This part bolts a trailer hand winch to its post and carries its three axes. Measure x from the front end, y from the centreline and z from the mounting face.

- Post bolts, M10: x 18, y ±21.5; on the centreline at x 20, x 41.5 and anywhere from 83.5 to 112.5.
- Crank bushes: 22 mm H7 seats on both sides at x 63.5, z 43, with 28 mm collars welded outside.
- Drum axle, M10: x 130, z 88.7. Pawl bolt, M6: x 29.5, z 63.5.
- Sleeves on both bolts need inner faces 89 mm apart.
- On the crank side (−y), a 5 mm stop pin is welded inside at x 48.5, z 62.5. A 2.5 mm split pin sits at x 18, y −41.5, z 6, leaning 35° outward, and holds a 45 N spring. Its legs fold inward under the base as far as y −36.5 and stand 1.2 mm below the mounting face, so the post must stay clear of them.

The 140 mm drum turns freely. Rope leaves toward +x, above z 50, with up to 10 kN; one side of the axle takes 8 kN. Outdoors, salt spray. 50,000 a year.

Three axes must stay parallel under 10 kN, so I make base and both walls from one piece: a U of 3 mm S355, blanked, pressed and then pierced through the walls. The bush seats are reamed in line afterwards, because bending alone would not align them.

The axle sets the thickness. 8 kN on a 10 mm bolt in a 3 mm wall bears with 8000 / 30 = 267 MPa, below the steel's yield of 355. The wall's rear corner has a 16 mm radius nearly concentric with the axle, which leaves almost 10 mm of steel round the hole.

The walls slope from about 72 mm high at the pawl to 104 mm at the drum, so there is little idle sheet. Lips 9 mm high turn up at both ends of the base and stay well under the rope. A 1 mm bead crosses the base to stiffen it.

The bead's path leaves the M10 bolts a flat seat for their 20 mm washers. It stays open at the front, because a run across x 32.5 would lie 4.2 mm under the washer at x 41.5 and 0.7 mm under the one at x 20. Its rear run is at x 127: at x 122.5 it would lie 3.2 mm under a washer at the slot's rear end. Its front corners on that side are at x 93, as corners at x 97 would bring the diagonals 0.7 mm under a washer at the slot's front end. That leaves every washer at least 1 mm clear.

The mounting holes and slot are 10.5 mm wide for M10. The split pin's hole runs through the bend at its 35° lean.

CAD program (CadQuery, mm):

```python
"""Frame. Base on z = 0, its length along x."""

import math
import cadquery as cq


def polar(r, angle, about=(0, 0)):
    return about[0] + r * math.cos(math.radians(angle)), about[1] + r * math.sin(math.radians(angle))


LENGTH, WIDTH, SHEET = 151, 95, 3
BEND_R, CORNER_R, LIP = 3, 7.5, 9  # inside radius at the base, corner in plan, height of the end lips
WALL_FRONT, WALL_REAR, WALL_LOW, WALL_HIGH = 9.5, 145, 66, 110
WALL_FRONT_R, WALL_REAR_R, WALL_ROOT_R = 6, 16, 2
MOUNT_D, MOUNT_SPREAD = 10.5, 21.5  # for M10 mounting bolts
MOUNT_HOLES = [(18, MOUNT_SPREAD), (18, -MOUNT_SPREAD), (20, 0), (41.5, 0)]
MOUNT_SLOT = (83.5, 112.5)
BEAD_W, BEAD_H = 4, 1
BEAD = [(32.5, 28), (93, -28.5), (127, -28.5), (127, 28.5), (93, 28.5), (32.5, -28)]  # open at the front, and clear of the mounting bolts' 20 mm washers
ANCHOR_Y, ANCHOR_D, ANCHOR_SLANT = 18, 2.5, 35  # a hole through the bend, for the split pin that holds the pawl spring
WALL_SEAT = 22  # H7, reamed in line through both walls and their collars
CENTRES, MESH_ANGLE = 80.7, 124.5
SHAFT_AT, PAWL_AT = (-43, 63.5), (-63.5, 29.5)
DRUM_AT = polar(CENTRES, MESH_ANGLE, SHAFT_AT)
AXLE_HOLE = 10.2
PAWL_BOLT_HOLE = 6.2


def frame_form(inset):
    """The solid that the frame's outer face (inset 0) or inner face (inset SHEET) wraps."""
    form = (
        cq.Workplane("XY", origin=(LENGTH / 2, 0, inset))
        .box(LENGTH - 2 * inset, WIDTH - 2 * inset, WALL_HIGH + 10, centered=(True, True, False))
        .edges("|Z")
        .fillet(CORNER_R - inset)
        .faces("<Z")
        .edges()
        .fillet(BEND_R + SHEET - inset)
    )
    width = BEAD_W + 2 * inset * math.tan(math.pi / 8)
    for (ax, ay), (bx, by) in zip(BEAD, BEAD[1:]):
        bead = (
            cq.Workplane("XY", origin=((ax + bx) / 2, (ay + by) / 2, inset))
            .slot2D(math.hypot(bx - ax, by - ay) + width, width, math.degrees(math.atan2(by - ay, bx - ax)))
            .extrude(BEAD_H, taper=45)
        )
        form = form.cut(bead)
    return form


WALL = [(0, 0, 0), (LENGTH, 0, 0), (LENGTH, LIP, 0), (WALL_REAR, LIP, WALL_ROOT_R), (WALL_REAR, WALL_HIGH, WALL_REAR_R),
        (WALL_FRONT, WALL_LOW, WALL_FRONT_R), (WALL_FRONT, LIP, WALL_ROOT_R), (0, LIP, 0)]
WALL_HOLES = [((y, -x), d) for (x, y), d in ((SHAFT_AT, WALL_SEAT), (DRUM_AT, AXLE_HOLE), (PAWL_AT, PAWL_BOLT_HOLE))]
ANCHOR_HOLE = cq.Plane(
    origin=(ANCHOR_Y, SHEET + BEND_R - WIDTH / 2, SHEET + BEND_R),
    xDir=(1, 0, 0),
    normal=(0, *polar(1, 270 - ANCHOR_SLANT)),
)

wall = cq.Workplane("XZ", origin=(0, WIDTH, 0)).polyline([(x, z) for x, z, r in WALL]).close()
for at, d in WALL_HOLES:
    wall = wall.moveTo(*at).circle(d / 2)
wall = wall.extrude(2 * WIDTH)
for x, z, r in WALL:
    if r:
        wall = wall.edges(cq.selectors.NearestToPointSelector((x, 0, z))).fillet(r)

mount_holes = cq.Workplane("XY").pushPoints(MOUNT_HOLES).circle(MOUNT_D / 2).extrude(SHEET + BEAD_H)
mount_slot = (
    cq.Workplane("XY", origin=(sum(MOUNT_SLOT) / 2, 0, 0))
    .slot2D(MOUNT_SLOT[1] - MOUNT_SLOT[0] + MOUNT_D, MOUNT_D)
    .extrude(SHEET + BEAD_H)
)
anchor_hole = cq.Workplane(ANCHOR_HOLE).circle(ANCHOR_D / 2).extrude(3 * SHEET)

result = (
    frame_form(0)
    .cut(frame_form(SHEET))
    .intersect(wall)
    .cut(mount_holes)
    .cut(mount_slot)
    .cut(anchor_hole)
)
```
